We need the cover over the electrics bay of an aircraft tug, 20 a year. One person lifts it off for service, and it lives outdoors in rain.

The opening is 724 mm wide between the deck plates and 490 mm long between the seams to the next covers. Take the middle of the front seam as zero. The deck plates are 6 mm thick and the cover must end flush with their top. Ledges at deck-underside level begin 280 mm from the centreline; their foam seal, 336 to 360 mm out, works at 2 mm. They have 16 mm holes under the handles' screws. Ledges 36 mm wide also lie at that level under both seams, centred on them, each with a 30 mm wide strip of the same seal.

The cover carries, all on M12 studs: an aerial on the centreline at 278 mm; four direction lamps 125 mm ahead of, behind, left and right of it; and two position lamps 228 mm to either side at 258 mm. Two bow handles with M6 inserts at 132 mm centres run lengthwise, 324 mm from the centreline, their middles at 265 mm.

Flush with a 6 mm deck over a 2 mm seal leaves exactly 4 mm for the plate. In aluminium 5052 that weighs 720 × 488 × 4 mm × 2.68 g/cm³ = 3.8 kg, which one person lifts easily; steel would be about 11 kg. It is laser-cut flat and powder-coated, so all the holes come free with the outline.

The plate is 720 × 488 mm, which leaves 2 mm to each deck plate and 1 mm to each seam line. Its corners have a 3 mm radius.

Seven 13.5 mm holes take the studs of the aerial and lamps, and four 6.6 mm holes the handles' screws, whose 3.3 mm heads reach through the 2 mm gap into the ledges' 16 mm holes. Four more 6.6 mm holes, 349 mm from the centreline and 40 and 450 mm behind the front seam, take M6 screws into the ledges. There they clamp right over the seal and stay clear of the handles' feet. Each clamps through a 2 mm spacer, 13 mm across, in a 14 mm hole in the seal; on foam alone the screws would pull the plate below the deck's top.

The part in CadQuery (millimetres):

```python
"""Middle hatch. The middle of the front seam is at x = 0, y = 620; y runs to the rear, and z = 0 is the plate's underside."""

import cadquery as cq

SIDES = (1, -1)
CLEAR = {3: 3.2, 5: 5.8, 6: 6.6, 8: 9, 10: 11, 12: 13.5, 16: 17.5, 20: 21, 24: 26}  # ISO 273 clearance holes
NOSE_TOP = (362, 126, 366)
HATCH_T, HATCH_GAP, HATCH_SEAMS = 4, 2, (126, 620, 1110, 1760)
HATCH_SCREW_X = 349
HATCH_SCREW_Y = (660, 1070)
HANDLE_X = 324
HANDLE_Y = (412, 885, 1448)
HANDLE_SPAN = 132
AERIAL_AT = (0, 898)
DIRECTION_LAMPS = [(0, 773), (0, 1023), (-125, 898), (125, 898)]
GREEN_AT, RED_AT = (-228, 878), (228, 878)
LAMP_STUD = 12


def shifted(points, by):
    return [(x + by[0], y + by[1]) for x, y in points]


def both_halves(points):
    return [*points, *[(-x, y) for x, y in reversed(points)]]


def holes(points, d):
    return cq.Workplane("XY").pushPoints(points).circle(d / 2).extrude(HATCH_T)


HANDLE_FEET = [(0, s * HANDLE_SPAN / 2) for s in SIDES]
HATCH_SCREWS = [(HATCH_SCREW_X, y) for y in HATCH_SCREW_Y]
HATCH_LAMPS = [*DIRECTION_LAMPS, GREEN_AT, RED_AT, AERIAL_AT]
k = 1
drilled = [(HATCH_LAMPS, LAMP_STUD), (both_halves(HATCH_SCREWS), 6)]

half = NOSE_TOP[0] - HATCH_GAP
piece = (
    cq.Workplane("XY", origin=(0, HATCH_SEAMS[k] + HATCH_GAP / 2, 0))
    .box(2 * half, HATCH_SEAMS[k + 1] - HATCH_SEAMS[k] - HATCH_GAP, HATCH_T, centered=(True, False, False))
    .edges("|Z")
    .fillet(3)
)
piece = piece.cut(holes(both_halves(shifted(HANDLE_FEET, (HANDLE_X, HANDLE_Y[k]))), CLEAR[6]))
for points, screw in drilled:
    piece = piece.cut(holes(points, CLEAR[screw]))

result = piece
```
